This arm raises a sewer crawler's camera and houses the lift's drive in gas at 1 bar. From the lower pivot, 12 mm shafts enter from both sides between blocks 38.2 mm apart; 225 mm away, a 10 mm shaft carries the camera head, whose bushes stand 51.2 mm apart. The camera's wires come in through one lower shaft and leave through the upper one; an M6 set screw in the arm's tip holds that shaft and closes the duct. Inside go a 22 x 55 mm motor, a spindle bearing unit 26 mm wide with ears 35.6 mm across, an 11 x 12 mm sliding nut under a 2 mm guide plate, two 66 mm links on a 12 mm crank at the lower pivot, and a 35 x 42 mm circuit board. The spindle's line runs through the upper pivot and passes 7 mm from the lower one. Gas struts 12 mm thick lie 25 mm to each side of the middle and hold the arm 105 mm up. A jolt loads it with 24 N m. 300 a year.

I mill the arm from 6061 bar as an open trough, so that the whole drive can be laid in from one side and closed with a single sealed lid. Both pivots are bored in line, and the part is black anodised.

The lower half is 36 mm wide, which leaves the struts 1 mm of air on each side. Above them it widens to 51 mm for the motor, the board and the lid's seal. In the narrow half, two walls 8 mm thick and 30 mm high take the 24 N m with about 10 MPa.

The nut slides in a milled slot 11.2 mm wide. The slot's floor and the guide plate screwed over it keep the links' side force off the spindle. Steps in the floor follow the swing of crank and links. At the lower pivot each side has a 14 mm seat for a bush with room for an O-ring behind it, so the shafts need no grooves there. A 1.2 mm chamfer round the upper flanks leads the head on.

The part in build123d (millimetres):

```python
"""Rear arm. The origin is the middle of the lower pivot; y runs up the arm and z toward the lid."""

import math
from collections import namedtuple
from build123d import *

CUT = Mode.SUBTRACT
SIDES = (1, -1)
LEFT, RIGHT, REAR, FRONT, UP, DOWN = (1, 0, 0), (-1, 0, 0), (0, 1, 0), (0, -1, 0), (0, 0, 1), (0, 0, -1)
TURNS = {UP: (0, 0, 0), DOWN: (180, 0, 0), LEFT: (0, 90, 0), RIGHT: (0, -90, 0), FRONT: (90, 0, 0), REAR: (-90, 0, 0)}
Screws = namedtuple("Screws", "kind d length grip places")  # grip: from the screw's seat to the tapped face
CSK = "ISO10642"
CAP = "ISO4762"


def sin(angle):
    return math.sin(math.radians(angle))


def cos(angle):
    return math.cos(math.radians(angle))


def facing(way, x=0, y=0, z=0):
    """A place whose z axis points that way."""
    return Location((x, y, z), TURNS[way])


THREAD_PITCH = {1.6: 0.35, 2: 0.4, 2.5: 0.45, 3: 0.5, 4: 0.7, 5: 0.8, 6: 1, 8: 1.25}  # ISO 261
DRILL_POINT = 0.3  # height of a 118 degree point, in diameters
GROOVE = {1: (1.3, 0.78), 1.5: (2.1, 1.15)}  # seal cord: width and depth of its groove
LEAD_IN = 0.4
COVER_T = 2.5
ARM_L = 225
ARM_NARROW, ARM_WIDE, ARM_STEP, ARM_HEEL, ARM_FACE, HEEL_R, ARM_BELLY = 18, 25.5, 111, -15.5, 11.5, 19, -22.5
HEEL_BUSH_SEAT, HEEL_GLAND, HEEL_BORE = 4, 1.7, 12.3  # the O-ring lies in the arm behind the bush, so that the trunnion has no groove
DRIVE_Z = -7  # line of the screw and the upper pivot
KNUCKLE_Y, KNUCKLE_R, KNUCKLE_EDGE = math.sqrt(ARM_L**2 - DRIVE_Z**2), 11, 1.2
CARTRIDGE_Y = 120
NUT_W, NUT_H, GUIDE_PLAY, GUIDE_Y, GUIDE_T = 11, 12, 0.05, (79, 110), 2
GUIDE_FLOOR, GUIDE_Z = [DRIVE_Z + s * (NUT_H / 2 + GUIDE_PLAY) for s in (-1, 1)]
LIFT_BOARD_Y, LEDGE_Z = 173, 4.5
STRUT_X = 25
STRUT_ON_ARM = Vector(0, 105, 5)
STUD_D, STUD_PILOT, STUD_L, STUD_HEAD = 6, 2, 4.2, 2.5
LIFT_BOARD = (35, 42, 1.2, 2)
LIFT_HOLES = [(s * 15.2, t * 10) for s in SIDES for t in SIDES]
STUD_SCREW = Screws(CSK, 3, 14, STUD_PILOT + STUD_L + STUD_HEAD, [Pos(0, 0, STUD_L + STUD_HEAD)])
ARM_STUDS = [Pos(STRUT_ON_ARM) * facing(way, way[0] * (STRUT_X - STUD_L / 2)) for way in (RIGHT, LEFT)]
ARM_SCREWS = Screws(CSK, 2, 6, COVER_T, [Pos(s * x, y, ARM_FACE + COVER_T) for s in SIDES for x, row in ((14.8, range(-11, 94, 26)), (22.4, range(122, 213, 30))) for y in row])
CARTRIDGE = facing(FRONT, 0, CARTRIDGE_Y, DRIVE_Z)  # z runs from the bearing's face toward the nut
CARTRIDGE_SCREWS = Screws(CAP, 2.5, 8, 3.5, [facing(REAR, s * 15.4, 3.5 - DRIVE_Z, z) for s in SIDES for z in (-4, -12, -20)])
GUIDE_SCREWS = Screws(CAP, 2, 6, GUIDE_T, [Pos(s * 7.7, y, GUIDE_Z + GUIDE_T) for s in SIDES for y in (GUIDE_Y[0] + 4, GUIDE_Y[1] - 4)])
LIFT_BOARD_SCREWS = Screws(CAP, 2, 5, LIFT_BOARD[2], [Pos(x, LIFT_BOARD_Y + y, LEDGE_Z + LIFT_BOARD[2]) for x, y in LIFT_HOLES])


def outline(*corners):
    """A polygon; a third number rounds that corner."""
    with BuildSketch() as sketch:
        with BuildLine():
            Polyline(*[c[:2] for c in corners], close=True)
        make_face()
        for u, v, radius in (c for c in corners if len(c) == 3):
            fillet(sketch.vertices().sort_by_distance((u, v, 0))[0], radius)
    return sketch.sketch


def symmetric(*corners):
    """A polygon, from its half on the +u side."""
    return outline(*corners, *[(-c[0], *c[1:]) for c in reversed(corners)])


def panel(u0, u1, v0, v1, radius=0):
    with BuildSketch() as sketch:
        with Locations(((u0 + u1) / 2, (v0 + v1) / 2)):
            Rectangle(abs(u1 - u0), abs(v1 - v0))
        if radius:
            fillet(sketch.vertices(), radius)
    return sketch.sketch


def along_x(sketch, x0, x1, mode=Mode.ADD):
    """Extrudes a sketch in (y, z)."""
    extrude(Plane.YZ.offset(min(x0, x1)) * sketch, abs(x1 - x0), dir=LEFT, mode=mode)


def along_z(sketch, z0, z1, mode=Mode.ADD):
    """Extrudes a sketch in (x, y)."""
    extrude(Plane.XY.offset(min(z0, z1)) * sketch, abs(z1 - z0), dir=UP, mode=mode)


def turned(*corners, at=(Location(),), mode=Mode.ADD):
    """Revolves corners (diameter, z) about z, at each place; a third number chamfers that corner."""
    spots, points = [Vector(c[0] / 2, 0, c[1]) for c in corners], []
    for k, corner in enumerate(corners):
        beside = (spots[k - 1], spots[(k + 1) % len(spots)])
        points += [spots[k] + (other - spots[k]).normalized() * corner[2] for other in beside] if len(corner) == 3 else [spots[k]]
    solid = Solid.revolve(Face(Wire.make_polygon(points)), 360, Axis.Z)
    add([place * solid for place in at], mode=mode)


def bored(places, *steps, lead=LEAD_IN):
    """A stepped hole with flat floors: (diameter, depth) from the mouth inward."""
    corners, top = [(0, 0), (steps[0][0] + 2 * lead, 0)][: 2 if lead else 1], lead
    for d, depth in steps:
        corners += [(d, -top), (d, -depth)]
        top = depth
    turned(*corners, (0, -top), at=places, mode=CUT)


def threaded(places, d, depth):
    """A blind tapped hole; the drill goes two pitches further than the tap."""
    core, floor = d - THREAD_PITCH[d], depth + 2 * THREAD_PITCH[d]
    turned((0, 0), (d, 0), (d, -depth), (core, -depth), (core, -floor), (0, -floor - DRILL_POINT * core), at=places, mode=CUT)


def spread(screws, frames):
    return [frame * place for frame in frames for place in screws.places]


def tap_depth(screws):
    """A pitch and a half past the screw's tip."""
    return math.ceil(10 * (screws.length - screws.grip + 1.5 * THREAD_PITCH[screws.d]) + 0.1) / 10


def tapped(screws, frames=(Location(),)):
    """The tapped holes for these screws."""
    threaded([place * Pos(0, 0, -screws.grip) for place in spread(screws, frames)], screws.d, tap_depth(screws))


def stud_seats(places):
    bored(places, (STUD_D, STUD_PILOT), lead=0.3)
    tapped(STUD_SCREW, places)


ARM_ROOM = symmetric((10, -11.6, 4.2), (10, ARM_STEP + 4.5, 3), (18, ARM_STEP + 4.5, 4.2), (18, 214, 4.2))
NECK_SLOPE = 41  # of the crown above the upper pivot
KNUCKLE_SEAL_D = 12.3

with BuildPart() as arm:
    with BuildSketch() as side:
        with BuildLine():
            heel = (ARM_HEEL, -math.sqrt(HEEL_R**2 - ARM_HEEL**2))
            crown = (KNUCKLE_Y + KNUCKLE_R * cos(NECK_SLOPE), DRIVE_Z + KNUCKLE_R * sin(NECK_SLOPE))
            chin = (KNUCKLE_Y + KNUCKLE_R * sin(12), DRIVE_Z - KNUCKLE_R * cos(12))
            Polyline(crown, (crown[0] - (ARM_FACE - crown[1]) * sin(NECK_SLOPE) / cos(NECK_SLOPE), ARM_FACE), (ARM_HEEL, ARM_FACE), heel)
            RadiusArc(heel, (0, -HEEL_R), -HEEL_R)
            Polyline((0, -HEEL_R), (ARM_STEP - 20, -HEEL_R), (ARM_STEP, ARM_BELLY), (205, ARM_BELLY), chin)
            ThreePointArc(chin, (KNUCKLE_Y + KNUCKLE_R, DRIVE_Z), crown)
        make_face()
    along_x(side.sketch, -ARM_WIDE, ARM_WIDE)
    for s in SIDES:  # the struts lie beside the narrow lower half
        along_x(panel(-30, ARM_STEP, -30, 30) - panel(STRUT_ON_ARM.Y - 6, ARM_STEP + 20, STRUT_ON_ARM.Z - 6, 30, 6), s * ARM_NARROW, s * ARM_WIDE, CUT)
        along_x(panel(-30, ARM_STEP, -30, 30), s * (STRUT_X - STUD_L / 2), s * ARM_WIDE, CUT)
    fillet([e for e in arm.edges().filter_by(Axis.X) if (e.center() - Vector(e.center().X, ARM_STEP, STRUT_ON_ARM.Z - 6)).length < 0.1], 3.2)
    flanks = arm.edges().group_by(Axis.X)
    chamfer([e for e in flanks[0] + flanks[-1] if e.center().Y > ARM_STEP + 1 and e.center().Z < ARM_FACE - 1], KNUCKLE_EDGE)  # it leads the head's bushes on
    # Room for crank, links, nut, motor and board
    along_z(ARM_ROOM, LEDGE_Z, ARM_FACE, CUT)
    along_z(panel(-18, 18, ARM_STEP + 4.5, 150, 4.2), 0, ARM_FACE, CUT)
    for y0, y1, floor in ((0, 130, GUIDE_Z), (-11.6, GUIDE_Y[0], GUIDE_FLOOR), (-10, 62, -14.2), (-8.3, 62, -15.3), (-6, 62, -16.5)):
        along_z(panel(-10, 10, y0, y1, 4.2), floor, ARM_FACE, CUT)
    along_z(panel(-NUT_W / 2 - 0.1, NUT_W / 2 + 0.1, 70, 130), GUIDE_FLOOR, ARM_FACE, CUT)
    along_z(panel(-13.2, 13.2, ARM_STEP + 4.5, 203, 4.2), -20, ARM_FACE, CUT)
    along_z(panel(-13.2, 13.2, 190, 214, 4.2), -13.1, ARM_FACE, CUT)
    bored([facing(way, way[0] * ARM_WIDE, KNUCKLE_Y, DRIVE_Z) for way in (LEFT, RIGHT)], (KNUCKLE_SEAL_D, GROOVE[1.5][0]), (10, ARM_WIDE), lead=0.3)
    duct = [facing(REAR, 0, KNUCKLE_Y + KNUCKLE_R, DRIVE_Z)]
    bored(duct, (6, KNUCKLE_R), (5, 24), lead=0)
    stud_seats(ARM_STUDS)
    tapped(ARM_SCREWS)
    tapped(CARTRIDGE_SCREWS, [CARTRIDGE])
    tapped(GUIDE_SCREWS)
    tapped(LIFT_BOARD_SCREWS)
    bored([facing(way, way[0] * ARM_NARROW) for way in (LEFT, RIGHT)], (14, HEEL_BUSH_SEAT + HEEL_GLAND), (HEEL_BORE, 9))

result = arm.part
```
